Inside each leg of a walking toy runs a second link. It drives the foot and keeps the sole level. Datum: its hip axle, with x up along the link and z outward from its inner face.

- Hip axle: 4 mm steel, fixed.
- Foot pin: 3 mm steel, at x -88.1.
- Crank pin: 3 mm, turning on a 3 mm radius about x 21. It covers z 0 to 3 at full diameter; the crank's disc lies 0.3 mm from the inner face.
- Sideways, the foot leaves room from z -0.2 to 9.
- The leg's window at the hip is 10.6 mm wide.
- Load: up to 73 N across the link from the crank pin at x 24, if a child holds the foot. In normal walking at most 11 N, at 70 cycles a minute.
- No lubrication after assembly.
- 120,000 a year.

Pins turn and slide in this link without later greasing, which points to acetal, moulded in one piece with its bearings.

The blade is 3 mm thick and tapers from 9 mm wide at the hip to 6.4 at the foot, as the bending does. With the foot held, 73 N × 24 mm = 1,750 N mm acts at the hip. The section left beside the 4.2 mm bore sees about 48 MPa, even without its hub; acetal yields at roughly 65.

The crank's slot is 3.2 mm wide, with its end centres at x 17.5 and 24.5. The pin needs 18 to 24, so it never strikes an end.

A blade 3 mm thick would tilt on its pins, so hubs at hip and foot extend the bores to 8.8 mm, which also fills the room in the foot. Everything is drawn along z, and the tool is a plain two-plate one.

The model, in CadQuery:

```python
"""Strut. From its axle: x runs up to the crank's slot, and down to the foot."""

import math
import cadquery as cq


def polar(centre, length, angle):
    return (centre[0] + length * math.cos(math.radians(angle)), centre[1] + length * math.sin(math.radians(angle)))


def bearing(start, end):
    return math.degrees(math.atan2(end[1] - start[1], end[0] - start[0]))


DRAFT = 1.0
RIB_DRAFT = 0.6
FIT = 0.2  # running clearance on a diameter
LEAD_IN = 0.4
HIP = (13, 117)
ANKLE = (17, 29)
LEG_LENGTH = math.dist(ANKLE, HIP)
CRANK_RISE, CRANK_THROW = 21, 3  # 8 degrees of swing each way
STRUT_X, STRUT_T, STRUT_W = -9, 3, (6.4, 9, 8)  # its widths at the foot, the hip and the crank
STRUT_AXLE_D = 4
ANKLE_PIN_D = 3
CRANK_PIN_D = 3


def lean(depth, angle=DRAFT):
    return abs(depth) * math.tan(math.radians(angle))


def post(centre, d, start, end, draft=0.0):
    """A round post or hole of diameter d at start, which widens toward end by draft."""
    return cq.Solid.makeCone(
        d / 2,
        d / 2 + lean(end - start, draft),
        abs(end - start),
        pnt=cq.Vector(*centre, start),
        dir=cq.Vector(0, 0, math.copysign(1, end - start)),
    )


def belted(start, start_d, end, end_d):
    """Two circles and the tapered web between them."""
    line = bearing(start, end)
    turn = math.degrees(math.acos((start_d - end_d) / 2 / math.dist(start, end)))
    tail = [polar(start, start_d / 2, line + a) for a in (turn, 180, -turn)]
    nose = [polar(end, end_d / 2, line + a) for a in (-turn, 0, turn)]
    return (
        cq.Workplane("XY")
        .moveTo(*tail[0])
        .threePointArc(tail[1], tail[2])
        .lineTo(*nose[0])
        .threePointArc(nose[1], nose[2])
        .close()
    )


hub = -STRUT_X - FIT
slot_d = CRANK_PIN_D + FIT
slot_length = 2 * (CRANK_THROW + 0.5) + slot_d

strut = belted((-LEG_LENGTH, 0), STRUT_W[0], (0, 0), STRUT_W[1]).extrude(STRUT_T)
strut = strut.union(belted((0, 0), STRUT_W[1], (CRANK_RISE + CRANK_THROW, 0), STRUT_W[2]).extrude(STRUT_T))
strut = strut.cut(cq.Workplane("XY").center(CRANK_RISE, 0).slot2D(slot_length, slot_d).extrude(STRUT_T))

# lead-in round the slot's lower rim
strut = strut.edges(
    cq.selectors.BoxSelector(
        (CRANK_RISE - slot_length / 2 - 0.1, -slot_d / 2 - 0.1, -0.1),
        (CRANK_RISE + slot_length / 2 + 0.1, slot_d / 2 + 0.1, 0.1),
        boundingbox=True,
    )
).chamfer(LEAD_IN)

strut = strut.union(post((0, 0), STRUT_AXLE_D + 3, hub, 1, DRAFT))
strut = strut.union(post((-LEG_LENGTH, 0), STRUT_W[0] - 0.6, hub, STRUT_T, DRAFT))
for x, d in ((0, STRUT_AXLE_D), (-LEG_LENGTH, ANKLE_PIN_D)):
    strut = strut.cut(post((x, 0), d + FIT, 0, -STRUT_X, RIB_DRAFT))
strut = strut.cut(post((0, 0), STRUT_AXLE_D, 2 * LEAD_IN, -0.1, 45))

result = strut
```
